A measuring carriage wraps round a granite crossbeam and carries an upright ram in front of it. This part closes the carriage's front and is also the rear wall of the ram's guide.

Datum: x from the carriage's middle, z up from the crossbeam's top. The granite face is 40 behind this part.

- Top plate: 800 wide, z 40 to 65, butts against the rear face.
- Floor plate: 440 wide, z -585 to -560, likewise. A notch in the middle of its edge, 150 wide and 30 deep, clears the lower ram studs and their nuts.
- Two guide sides, 20 thick, centred at x ±120, z -620 to 100, butt against the front face.
- The tower's foot rests at z 100 and is screwed down at x ±205.
- Crossbeam pads on M20x1.5 studs at (±320, -75) and (±190, -415), up to 3 kN each.
- Ram pads on M12x1 studs at (±42, -580) and (±42, 20).
- Two air manifolds, each on two M4 screws: at (0, -230) on the rear face and (0, -280) on the front face.
- Read head of the crossbeam's scale: behind this part at (175, -492), held by two M4 screws from the front.
- Covers: four pillars with M8 studs, on the front face at (±300, -230) and (±370, 15).
- Weight of carriage and ram: 4.2 kN at most.
- 12 a year.

Eight pad studs, two box plates, the guide and the tower all meet here, so their positions must come from one piece. I mill it from 25 mm 6061-T6 plate; a casting would need a pattern for twelve a year.

At 25 mm the M20 studs have 1.25 diameters of thread. The plate is 800 wide where the top plate and the upper pads need it, and tapers below z -150 to 460 at the foot, which saves moving mass. A tongue 460 wide rises to z 100 and takes the tower's screws in its edge.

The top plate is held by six M10 screws and two 10 mm dowels. If the dowels alone bore the 4.2 kN, they would see 27 MPa. Each guide side has four M8 screws, put in from the crossbeam's side, and two dowels. The dowel holes are reamed together with the mating plates, so that the pins fit without strain.

CAD program (CadQuery, mm):

```python
"""Carriage front. Also the rear wall of the ram's guide.
y runs backward from the crossbeam's middle line, so the plate lies at y -240 to -215."""

import cadquery as cq

SIDES = (-1, 1)
CROSS_W = 350
Y_SCALE_Z = -492
BOX_HALF, BOX_T, BOX_GAP, BOX_FOOT, BOX_FLOOR = 400, 25, 40, -620, -585
BOX_IN, BOX_TOP = CROSS_W / 2 + BOX_GAP, BOX_GAP + BOX_T
BOX_OUT = BOX_IN + BOX_T
RAM_W = 160
GUIDE_GAP = 30
GUIDE_T = 20
GUIDE_IN = RAM_W / 2 + GUIDE_GAP
Z_TIERS = (-580, 20)
Z_PAD_X = 42
Z_MID = sum(Z_TIERS) / 2
FOOT_Z = 100


def mirrored(half):
    """A whole outline from its right half."""
    return half + [(-c[0], *c[1:]) for c in half[::-1] if c[0]]


CLEARANCE = {4: 4.5, 8: 9, 10: 11}
LARGE_STUD, SMALL_STUD = 20, 12

# Hole positions (x, z) in the plate
Y_SIDE_PADS = [(s * x, z) for s in SIDES for x, z in ((320, -75), (190, -415))]
Z_FACE_PADS = [(s * Z_PAD_X, z) for s in SIDES for z in Z_TIERS]
WING_HOLES = [(300, -230), (370, 15)]
WING_PILLARS = [(s * x, z) for s in SIDES for x, z in WING_HOLES]
BOX_TOP_SCREWS = [(s * x, BOX_GAP + BOX_T / 2) for s in SIDES for x in (160, 270, 380)]
BOX_TOP_DOWELS = [(s * 325, BOX_GAP + BOX_T / 2) for s in SIDES]
BOX_FLOOR_SCREWS = [(s * 185, BOX_FLOOR + BOX_T / 2) for s in SIDES]
GUIDE_SCREW_ZS, GUIDE_DOWEL_ZS = (-530, -320, -150, 10), (-590, 55)
GUIDE_REAR_SCREWS = [(s * (GUIDE_IN + GUIDE_T / 2), z) for s in SIDES for z in GUIDE_SCREW_ZS]
GUIDE_REAR_DOWELS = [(s * (GUIDE_IN + GUIDE_T / 2), z) for s in SIDES for z in GUIDE_DOWEL_ZS]
HEAD_SCREWS = [(175 + s * 15, Y_SCALE_Z) for s in SIDES]  # from outside, so that a head is changed in place
Z_MANIFOLD_SCREWS = [(-s * 7, Z_MID + s * 30) for s in SIDES]
Y_MANIFOLD_SCREWS = [(-230 + s * 30, s * 7) for s in SIDES]  # (z, x), from the rear face
FOOT_SCREWS = [(s * 205, 0) for s in SIDES]

BOX_OUTLINE = [(230, BOX_FOOT, 10), (230, -560, 30), (BOX_HALF, -150, 30), (BOX_HALF, BOX_TOP, 3)]

front = cq.Workplane("XZ", origin=(0, -BOX_OUT, 0))
rear = cq.Workplane("ZX", origin=(0, -BOX_IN, 0))
top = cq.Workplane("XY", origin=(0, -BOX_IN - BOX_T / 2, FOOT_Z))

corners = mirrored([*BOX_OUTLINE, (230, BOX_TOP, 12), (230, FOOT_Z, 3)])
plate = (
    cq.Workplane("XZ", origin=(0, -BOX_OUT, 0))
    .polyline([(x, z) for x, z, radius in corners])
    .close()
    .extrude(-BOX_T)
)
for x, z, radius in corners:
    plate = plate.edges(cq.selectors.NearestToPointSelector((x, -BOX_IN - BOX_T / 2, z))).fillet(radius)

# Through holes, and the ram manifold's threads in the front face
plate = (
    plate.copyWorkplane(front)
    .pushPoints(Y_SIDE_PADS).hole(LARGE_STUD)
    .pushPoints(WING_PILLARS).hole(8)
    .pushPoints(BOX_TOP_SCREWS + BOX_FLOOR_SCREWS).hole(CLEARANCE[10])
    .pushPoints(BOX_TOP_DOWELS + GUIDE_REAR_DOWELS).hole(10)
    .pushPoints(Z_FACE_PADS).hole(SMALL_STUD)
    .pushPoints(GUIDE_REAR_SCREWS).hole(CLEARANCE[8])
    .pushPoints(HEAD_SCREWS).hole(CLEARANCE[4])
    .pushPoints(Z_MANIFOLD_SCREWS).hole(4, 10)
)

# Threads in the rear face and in the top edge
plate = plate.copyWorkplane(rear).pushPoints(Y_MANIFOLD_SCREWS).hole(4, 10)
plate = plate.copyWorkplane(top).pushPoints(FOOT_SCREWS).hole(8, 20)

result = plate
```
